On top of a dispenser's moving plate carrier sits a removable frame that guides microplates down into their seat. The carrier's top is 142 x 104 mm; take its left front corner as datum. The seat below is a pocket of 128.4 x 86.1 mm that starts at x = 6.1, y = 10 and lies 5 mm under the top. Plates are 127.76 x 85.48 mm and 14.35 mm high, and a gripper holds them by their long sides. M3 screws come up through the carrier at (23, 5) and (117, 99.7). A gap 92 mm wide in the carrier's front wall, from x = 31 to 123, may be filled; over the first 5 mm from the front it goes right through the carrier, which is 8.5 mm thick. At the rear left a lug of the carrier's drive, from y = 98 to 104, reaches in to x = 2 and stands 8 mm above the top. The machine's cover leaves 19 mm above the carrier's top, and its front wall stands at y = 111. Liquid may splash on it. The yearly need is 400.

Guiding a plate takes an accurate window with a generous mouth, and access for gripper fingers. I mill the frame from 6061-T6 and anodise it black against splashes.

- **Window:** it is 0.3 mm larger than the seat on every side, so the seat and not the frame places the plate. A 1.5 mm bevel round the rim catches a plate that comes down off centre.
- **Height:** the top is 12 mm above the carrier, 2.65 mm above a seated plate.
- **Gripper:** recesses 83 mm wide at the front and 77 mm at the rear open the window's long sides from above. The front one stops 3 mm above the carrier, so fingers there hold the plate's upper 6 mm.
- **Front foot:** a 4 mm thick bar, 88 mm long, drops into the carrier's front gap with 2 mm to spare at each end.
- **Fixing:** two blind M3 threads, 8 mm deep, leave the top face closed.

Two slots each pierce the front foot and the rear wall. A rim 3 mm thick overhangs at the front and both sides. On the left it passes 1 mm over the drive's lug, and the wall under it stands 0.5 mm beside the lug.

CAD program (CadQuery, mm):

```python
"""Plate frame, placed as in the machine: the carrier's left front corner lies at x = 285, y = 6, and its top at z = 53."""

import cadquery as cq

TRAY_X = (285, 427)
TRAY_Y = (6, 110)
TRAY_Z = (44.5, 53)
LABWARE = (127.76, 85.48)
LABWARE_AT = (355.5, 58.75)
SEAT_PLAY = 0.6
FRAME_PLAY, FRAME_R, FRAME_BEVEL = 0.3, 2.1, 1.5
FRAME_X, FRAME_Y, FRAME_Z = (279, 431), (-5, 113), (62, 65)
PITCH = {2: 0.4, 2.5: 0.45, 3: 0.5, 4: 0.7, 5: 0.8, 6: 1, 10: 1, 20: 1}  # M10 and M20 are fine threads


def about(middle, size):
    return middle - size / 2, middle + size / 2


def block(x, y, z):
    return cq.Workplane("XY", origin=(x[0], y[0], z[0])).box(
        x[1] - x[0], y[1] - y[0], z[1] - z[0], centered=False
    )


def tapped(place, m, start, end):
    """A blind thread, its tap drill two pitches deeper."""
    core, floor = m - PITCH[m], end + 2 * PITCH[m]
    return (
        cq.Workplane("XZ", origin=place)
        .polyline([(0, start), (m / 2, start), (m / 2, end), (core / 2, end), (core / 2, floor), (0, floor + 0.3 * core)])
        .close()
        .revolve(360, (0, 0, 0), (0, 1, 0))
    )


def bevelled_rim(x, y, r, z, size):
    """A chamfer round a pocket whose rim lies at z."""
    sections = [
        cq.Sketch()
        .rect(x[1] - x[0] + 2 * g, y[1] - y[0] + 2 * g)
        .vertices()
        .fillet(r + g)
        .moved(cq.Location(cq.Vector(0, 0, g - size)))
        for g in (-0.5, size + 0.5)
    ]
    return cq.Workplane("XY", origin=(sum(x) / 2, sum(y) / 2, z)).placeSketch(*sections).loft(ruled=True)


FRAME_SCREWS = [(308, 11, TRAY_Z[0] + 3), (402, 105.7, TRAY_Z[0] + 3)]


def labware_seat(grow=0):
    """The seat's sides, moved out by grow. A spring finger on the carrier holds the plate against the seat's right and front walls, so the play lies at the left and the rear."""
    shift = SEAT_PLAY / 2 - 0.05
    return [about(m + way * shift, size + SEAT_PLAY + 2 * grow) for m, size, way in zip(LABWARE_AT, LABWARE, (-1, 1))]


x, y = labware_seat(FRAME_PLAY)
frame = (
    block(FRAME_X, FRAME_Y, FRAME_Z).edges("|Z").fillet(6)
    .union(block((TRAY_X[0] + 2.5, TRAY_X[1]), (TRAY_Y[0], FRAME_Y[1]), (TRAY_Z[1], FRAME_Z[0])).edges("|Z").fillet(2))
    .union(block((318, 406), (TRAY_Y[0], 10), (45.5, TRAY_Z[1])))
    .cut(block(x, y, (TRAY_Z[1], FRAME_Z[1])).edges("|Z").fillet(FRAME_R))
    .cut(bevelled_rim(x, y, FRAME_R, FRAME_Z[1], FRAME_BEVEL))
    .cut(block((317, 400), (TRAY_Y[0] + 1, 30), (56, FRAME_Z[1])).edges("|Z").fillet(3.2))
    .cut(block((317, 394), (90, 110), (TRAY_Z[1], FRAME_Z[1])).edges("|Z").fillet(3.2))
)
for middle in (338, 373):
    frame = frame.cut(block(about(middle, 33), (109, 114), (55, 63.4)).edges("|Y").fillet(4.1))
for middle in (341, 382):
    frame = frame.cut(block(about(middle, 35), (5, 10), (47, 52.8)).edges("|Y").fillet(2.8))
for place in FRAME_SCREWS:
    frame = frame.cut(tapped(place, 3, 5.5, 13.5))

result = frame
```
